Boards are cut to equal length by butting them against this arm, which hangs in front of a miter gauge's fence and flips back over it for trimming cuts. All sizes are from its pivot. The fence's face is 11 mm ahead, its top 9.5 mm below, and the table 84.8 mm below. The arm turns with a steel bush that is pressed into it; the bush's seat is 8.03 mm across and 5.8 mm long, beside a collar of 12 mm. A wave washer of 12 mm bears on the other side. Work pushes along the fence, square to the arm's flat side, with up to 50 N at 72.5 mm below the pivot and 23 mm ahead. The washer is squeezed by 0.5 mm, and its friction should hold the arm where a hand puts it, down against the fence or flipped back; the arm's own weight, about 0.24 N, is too slight to turn it. A finger must be able to lift it. Dry and dusty; 1,500 a year.

The push bends the arm across its thickness, so thickness counts most: 6 mm plate in 6061-T6. From the pivot the arm reaches 35 mm forward, past the fence's face, and a leg 14 mm wide hangs 80 mm down. At rest the foot is just under 2 mm above the table, so it catches thin boards too.

The last 25 mm of the leg steps 1.5 mm towards the fence, and this pad touches first. A finger notch 9.5 mm deep at the upper front edge serves for lifting. It leaves the weakest section, a neck of 5.75 × 6 mm. There 50 N × 64 mm = 3.2 N·m gives about 95 MPa, against a yield of some 240 MPa. The arm will still bend by an estimated 0.7 mm at full load, so boards should be brought up gently.

A laser-cut blank is milled to outline, its pivot reamed to 8 mm for a 0.03 mm press fit, and all outer edges chamfered before anodising.

The part in CadQuery (millimetres):

```python
"""Stop arm. Lies flat about its pivot: x reaches out over the fence, the leg hangs toward -y."""

import cadquery as cq

EDGE = 0.5
HINGE_BORE = 8
ARM_T, ARM_W, ARM_REACH, ARM_DROP, ARM_CORNER = 6, 14, 35, 80, 2.5
ARM_PAD, ARM_PAD_L, ARM_FILLET = 1.5, 25, 5
GRIP_W, GRIP_DEPTH, GRIP_DROP = 8.5, 9.5, 6  # finger notch


def corners(part, *points):
    """The upright edges at the given points of the outline."""
    upright = part.edges("|Z")
    return part.newObject(
        [upright.edges(cq.selectors.NearestToPointSelector((x, y, ARM_T / 2))).val() for x, y in points]
    )


half, leg = ARM_W / 2, ARM_REACH - ARM_W
pad = ARM_PAD_L - ARM_DROP
outer = [(leg - ARM_PAD, -ARM_DROP), (ARM_REACH, -ARM_DROP), (ARM_REACH, half)]
inner = [(leg, -half), (leg, pad + 4 * ARM_PAD), (leg - ARM_PAD, pad)]
grip = [(ARM_REACH, -GRIP_DROP + s * GRIP_W / 2) for s in (-1, 1)]

arm = (
    cq.Workplane("XY")
    .polyline([(0, -half), *inner, *outer, (0, half)])
    .close()
    .extrude(ARM_T)
    .union(cq.Workplane("XY").circle(half).extrude(ARM_T))
    .cut(cq.Workplane("XY").center(ARM_REACH, -GRIP_DROP).slot2D(2 * GRIP_DEPTH, GRIP_W).extrude(ARM_T))
)
arm = corners(arm, *outer, *grip).fillet(ARM_CORNER)
arm = corners(arm, *inner).fillet(ARM_FILLET)
arm = arm.faces("<Z or >Z").edges().chamfer(EDGE)
arm = (
    arm.faces("<Z")
    .workplane(origin=(0, 0, 0))
    .cskHole(HINGE_BORE, HINGE_BORE + 2 * EDGE, 90)  # for its bush
)

result = arm
```
